- Fixed axle for one slow ornamental gear, with its front end on show in a clock's gear train.
- Datum: front face of the board that carries it, z = 0, plus toward the viewer. The board is 6 mm fibreboard with a 2.6 mm hole, open behind with 20 mm of room.
- A 0.8 mm steel washer with a 3.2 mm hole lies on the board, under the gear.
- The gear is 10 mm long at the hub. Its bore is 4.5 mm at the narrowest, and its front boss is about 9 mm across. It must spin freely with about 0.4 mm of end play and never come off.
- A larger wheel turns past 5 mm from the pin's axis, from z = 14 up.
- Side load under 1 N. The pin must stay square and must not turn or work loose.
- Six to a clock: 30,000 a year.

A slim headed pin in tens of thousands is a cold-heading job. I use brass C260, which forms well and looks right unpainted.

The journal is 4.3 mm thick, 0.2 mm under the gear's bore. It is 10.4 mm long, so the 10 mm hub keeps 0.4 mm of play. A 7 mm domed head holds the gear. It cannot pass the bore, so gear and washer go on before the pin enters the board.

Fibreboard alone would not hold such a pin square. A nut behind draws the journal's shoulder down on the washer, which spreads the pull. The 2.7 mm neck is knurled to about 2.95 mm and bites in the 2.6 mm hole, so the pin stays still while the nut is tightened. Fibreboard settles under a nut, so a drop of varnish then locks the thread.

Neck and M2.5 thread together are 11 mm long. Washer, board, second washer and nut take 0.8 + 6 + 0.8 + 2 = 9.6 mm. A 0.3 mm chamfer helps the nut start.

CAD program (OpenSCAD, mm):

```openscad
// Gear pin. Here z = 0 is the journal's shoulder, 0.8 mm in front of the
// board's face. A nut behind the board draws the shoulder onto a washer; the
// knurled neck keeps the pin from turning.

$fn = 96;

DIAL_T = 8;
GEAR_Z = -3;
BOSS_TOP = 6;
PIN_HEAD_D = 7;
PIN_LAND = 0.8;
PIN_DOME = 1.8;
PIN_D = 4.3;
WASHER_T = 0.8;
END_PLAY = 0.4;
HUB_L = DIAL_T + GEAR_Z - WASHER_T - END_PLAY / 2;
PIN_L = HUB_L + BOSS_TOP + END_PLAY;
NECK_D = 2.7;
NECK_L = 5;
SHANK_D = 2.5;
SHANK_L = 11;
PIN_LEAD = 0.3;

top = PIN_L + PIN_LAND + PIN_DOME;
ball = (pow(PIN_HEAD_D, 2) / 4 + pow(PIN_DOME, 2)) / (2 * PIN_DOME);
dome_angle = asin(PIN_HEAD_D / 2 / ball);
dome_steps = 24;

// The dome's arc, from the head's rim to the axis
dome = [
    for (i = [dome_steps:-1:0])
        let (a = dome_angle * i / dome_steps)
        [ball * sin(a), top - ball + ball * cos(a)]
];

rotate_extrude()
    polygon(concat(
        [
            [0, -SHANK_L],
            [SHANK_D / 2 - PIN_LEAD, -SHANK_L],
            [SHANK_D / 2, -SHANK_L + PIN_LEAD],
            [SHANK_D / 2, -NECK_L],
            [NECK_D / 2, -NECK_L],
            [NECK_D / 2, 0],
            [PIN_D / 2, 0],
            [PIN_D / 2, PIN_L],
            [PIN_HEAD_D / 2, PIN_L]
        ],
        dome
    ));
```
